In a hydraulic motor the rotor's centre circles 2.25 mm off the shaft's axis, six times per shaft turn, and this part has to pass on the rotation alone. Both neighbours have inside splines of 12 teeth, module 1.75, 25° and a profile shift of 0.3 modules (which widens their tooth spaces), 20 mm across the tips and 25.2 at the roots, cut 0.15 mm wide; their working middles are 64.5 mm apart, with 7.2 mm of room beyond the middle in the shaft, 6.8 mm beyond the one in the rotor, and a 27 mm bore between. The torque is 125 N·m in service and 208 at the relief valve, at up to 690 rpm in oil, and 5,000 are needed a year.

An offset of 2.25 mm over 64.5 mm means a tilt of 2°, which straight teeth would carry on their ends. I crown each flank to an 80 mm arc. At 2° the contact moves 80 × sin 2° = 2.8 mm from the middle and stays on the 9 mm tooth. The tips are rounded off by 0.3 mm for the same rocking.

The steel is 20MnCr5, turned, hobbed and case-hardened, since the teeth share 125 / 0.0105 = 11.9 kN and slide at every orbit. No flank is ground afterwards, so the teeth are cut 0.1 mm thin to leave room for distortion in the quench.

Between the heads the link drops to 17.5 mm, just under the tooth roots, so the hob can run out. That waist sees 119 MPa in service and 198 MPa at the relief valve. Both heads are the same, so it fits either way round.

The part in FreeCAD (millimetres):

```python
"""Drive link. Its origin is the middle of the spline that rocks in the shaft."""

import FreeCAD as App
import Part
from FreeCAD import Vector
from math import acos, cos, degrees, pi, radians, sin, tan

TEETH, MODULE, SHIFT = 12, 1.75, 0.3
PRESSURE_ANGLE = 25  # such splines have 30, which no hob here cuts
LINK_BACKLASH = 0.1  # off the link's teeth: room for the quench, and for a stator that sits off centre on its bolts
LINK_TIP, LINK_ROOT = 24.5, MODULE * (TEETH - 2.5 + 2 * SHIFT)  # stub teeth
LINK_SPAN, LINK_WAIST, LINK_TOOTH_W = 64.5, 17.5, 9
LINK_NOSE, LINK_NECK = 6.5, 7.5  # from the middle of a head to its end and to the waist
TIP_DROP, CROWN_R = 0.3, 80


def polar(radius, angle, z=0):
    return Vector(radius * cos(radians(angle)), radius * sin(radians(angle)), z)


def spline_flank(root, tip, backlash=0, points=3):
    """Points of an involute flank, as radius and angle from the middle of the tooth."""
    pitch, base = MODULE * TEETH, MODULE * TEETH * cos(radians(PRESSURE_ANGLE))
    involute = lambda d: tan(acos(base / d)) - acos(base / d)
    thickness = MODULE * (pi / 2 + 2 * SHIFT * tan(radians(PRESSURE_ANGLE))) - backlash
    start = max(root, base)
    diameters = [start + (tip - start) * k / (points - 1) for k in range(points)]
    return [(d / 2, degrees(thickness / pitch + involute(pitch) - involute(d))) for d in diameters]


def spline_outline(root, tip, backlash=0, z=0):
    flank = spline_flank(root, tip, backlash)
    foot = flank[0][1]
    step = 360 / TEETH
    curves = []
    for k in range(TEETH):
        middle = k * step
        lower = [polar(r, middle - a, z) for r, a in flank]
        upper = [polar(r, middle + a, z) for r, a in flank]
        lower_foot = polar(root / 2, middle - foot, z)
        upper_foot = polar(root / 2, middle + foot, z)
        next_foot = polar(root / 2, middle + step - foot, z)
        curves += [
            Part.LineSegment(lower_foot, lower[0]),
            Part.Arc(*lower),
            Part.Arc(lower[-1], polar(tip / 2, middle, z), upper[-1]),
            Part.Arc(*reversed(upper)),
            Part.LineSegment(upper[0], upper_foot),
            Part.Arc(upper_foot, polar(root / 2, middle + step / 2, z), next_foot),
        ]
    return Part.Wire([c.toShape() for c in curves])


tip, waist, half = LINK_TIP / 2, LINK_WAIST / 2, LINK_TOOTH_W / 2

# each flank is crowned to an arc, so that they can rock
teeth = Part.makeLoft(
    [
        spline_outline(LINK_ROOT, LINK_TIP + 0.2, LINK_BACKLASH + z**2 / CROWN_R, z)
        for z in (-LINK_NECK, 0, LINK_NECK)
    ],
    True,
)

points = [
    Vector(tip - TIP_DROP, 0, half),
    Vector(waist, 0, LINK_NOSE),
    Vector(0, 0, LINK_NOSE),
    Vector(0, 0, -LINK_NECK),
    Vector(waist, 0, -LINK_NECK),
    Vector(tip - TIP_DROP, 0, -half),
]
profile = [Part.LineSegment(a, b).toShape() for a, b in zip(points, points[1:])]
profile.append(Part.Arc(points[-1], Vector(tip, 0, 0), points[0]).toShape())
head = Part.Face(Part.Wire(profile)).revolve(Vector(0, 0, 0), Vector(0, 0, 1), 360)
shaft = Part.makeCylinder(waist, LINK_SPAN / 2 - LINK_NECK, Vector(0, 0, -LINK_SPAN / 2))

# the seams go between two teeth, so that they split no tip
for shape in (head, shaft):
    shape.rotate(Vector(0, 0, 0), Vector(0, 0, 1), 180 / TEETH)

link = head.common(teeth).fuse(shaft)
link = link.fuse(link.mirror(Vector(0, 0, -LINK_SPAN / 2), Vector(0, 0, 1)))

result = link
Part.show(result)
```
